To fold a quadcopter's arm, the user draws back a sprung cross pin with finger and thumb, one at each end of the pin. This is the grip; with eight on each aircraft, 960 a year are needed.
- The pin is 5 mm in diameter and stands 0.1 mm proud of the cheek on each side. Its ends have M2.5 threads, 6 mm deep.
- It slides 11.5 mm in a slot 5.1 mm wide. The grips also keep it from slipping out sideways.
- At the outer end of travel the pin's axis is 13.2 mm from the axis of a hinge pin, whose head is 7 mm across and 2.2 mm high. At the inner end, on the two front arms, one grip comes up to a corner of the body's front wall, 5.7 mm from the pin's axis along the slot.
- The spring pushes with up to 7.5 N, shared by two grips.
- It must be found at a glance, and worked with cold or gloved fingers. Rain and dirt.

At under 4 N each, the grips need size more than strength. I choose 10 mm diameter and 6 mm height: enough for a fingertip to hook behind, almost twice the slot's width so that the pin stays captive, and 4.7 mm clear of the hinge pin's head. The front wall's corner is nearer: it leaves 0.7 mm, so the diameter has no room to grow.

A plain round shape comes off the lathe from 6061 bar in one go, parted and faced, which suits 960 a year. Anodising keeps it from corroding, and red shows the user where to pull.

An M2.5 x 8 cap screw holds it to the pin. The hole is 2.9 mm, and a recess 5 mm wide and 3 mm deep sinks the head so that nothing catches a glove. That leaves 3 mm of metal under the head and 5 mm of screw in the pin's thread. The knob seats on the pin's end, so it keeps the 0.1 mm gap to the cheek and slides freely. The outer edge has a 1.5 mm chamfer, the inner one 0.5 mm.

CAD program (CadQuery, mm):

```python
"""Lock knob."""

import cadquery as cq

CLEAR25 = 2.9
KNOB_D, KNOB_L, KNOB_SEAT, KNOB_RECESS = 10, 6, 3, 5


def half_section(points):
    """A round piece's outline as (radius, height), to revolve about Z."""
    return cq.Workplane("XZ").polyline(points).close()


KNOB_SECTION = [(CLEAR25 / 2, 0), (KNOB_D / 2 - 0.5, 0), (KNOB_D / 2, 0.5), (KNOB_D / 2, KNOB_L - 1.5), (KNOB_D / 2 - 1.5, KNOB_L), (KNOB_RECESS / 2, KNOB_L),
                (KNOB_RECESS / 2, KNOB_SEAT), (CLEAR25 / 2, KNOB_SEAT)]

result = half_section(KNOB_SECTION).revolve(360, (0, 0, 0), (0, 1, 0))
```
